A slow tracked carrier rolls on free wheels inside its rubber track, and this is one of them; 800 are needed a year. It turns on a fixed 20 mm axle by two sealed bearings, 20 × 42 × 12 mm. The axle's shoulder and its end washer leave 28 mm for the wheel, starting 35 mm from the track's middle. They clamp the bearings' inner rings, with a spacer 4 mm long and 25 mm across between the two. The track's guide horns reach 32 mm from that middle, and its edge lies at 74. The axle stands 68 mm above the track's inner face. At the point of tipping a wheel carries about 1 kN, otherwise 200 N, at two turns a second. It lives in mud, water and air up to 40 °C, with no upkeep.

Mud and water rule out anything that rusts or needs a bonded tyre, so the wheel is solid polyethylene, 136 mm across. At 800 a year it is turned from bar; a section this thick would also sink and warp in a mould.

The hub fills the 28 mm between shoulder and washer, and the face steps down to a 23 mm rim. The flat inner face passes the horns by 3 mm. The rim's edges are chamfered by 2 mm.

The bearings press straight into 41.8 mm seats, from either side, against a 4 mm rib with a 36 mm bore. At 1 kN the seats see only 1,000 / (41.8 × 24) = 1 MPa. Plastic grows more than steel: the 0.2 mm press is used up about 28 K above room temperature, near 48 °C while the press is fresh. Polyethylene relaxes under lasting strain, so an older seat slackens sooner. The 40 °C asked takes 0.2 × 20 / 28 = 0.14 mm of the press, and over half of the 0.2 mm relaxes in time, so the bearing can then creep round and wear its seat. Even so the rib, caught between the bearings, still keeps the wheel on its axle. But a seat that wears misses the need for no upkeep, so it must be turned tighter, to about 41.4 mm: if only a quarter of that 0.6 mm press lasts, 0.15 mm is left, just enough for 40 °C. A wheel with an aged press has yet to prove this at 40 °C, and a fresh one that its bearings still turn freely. A 0.6 mm lead starts each bearing straight.

The model, in FreeCAD:

```python
"""Road wheel, turning about z. Its inner face, 35 mm from the track's middle, lies on z = 0, and z points away from that middle."""

import FreeCAD as App
import Part
from FreeCAD import Vector

ROAD_D = 136
WHEEL_W = 28
WHEEL_RIM_W = 23
WHEEL_EDGE = 2
ROAD_FACE = [(50, WHEEL_RIM_W), (47, 25), (40, 25), (33, WHEEL_W)]  # radius, height: the face steps up to the hub
WHEEL_BEARING = (20, 42, 12, 27)  # 6004-2RS: bore, outside, width, over the inner ring
WHEEL_SEAT_D, WHEEL_RIB_D = 41.8, 36  # a press of 0.2, tight to 48 C when new; the rib between the bearings keeps the wheel on


def half_section(points):
    """The half section of a turned piece, from (radius, z) corners."""
    corners = [Vector(r, 0, z) for r, z in points]
    return Part.Face(Part.makePolygon(corners + corners[:1]))


SEAT_LEAD = 0.6


def wheel_outside(d, face):
    """From the inner face over the tread to the hub."""
    r, e = d / 2, WHEEL_EDGE
    return [(r - e, 0), (r, e), (r, WHEEL_RIM_W - e), (r - e, WHEEL_RIM_W), *face]


d = ROAD_D
face = ROAD_FACE

seat, rib, deep, c = WHEEL_SEAT_D / 2, WHEEL_RIB_D / 2, WHEEL_BEARING[2], SEAT_LEAD
pocket = [(rib, deep), (seat, deep), (seat, c), (seat + c, 0)]  # a 6004 bearing from each side, against a rib
section = half_section([*pocket, *wheel_outside(d, face), *[(r, WHEEL_W - z) for r, z in pocket[::-1]]])
disc = section.revolve(Vector(0, 0, 0), Vector(0, 0, 1), 360)

result = disc
Part.show(result)
```
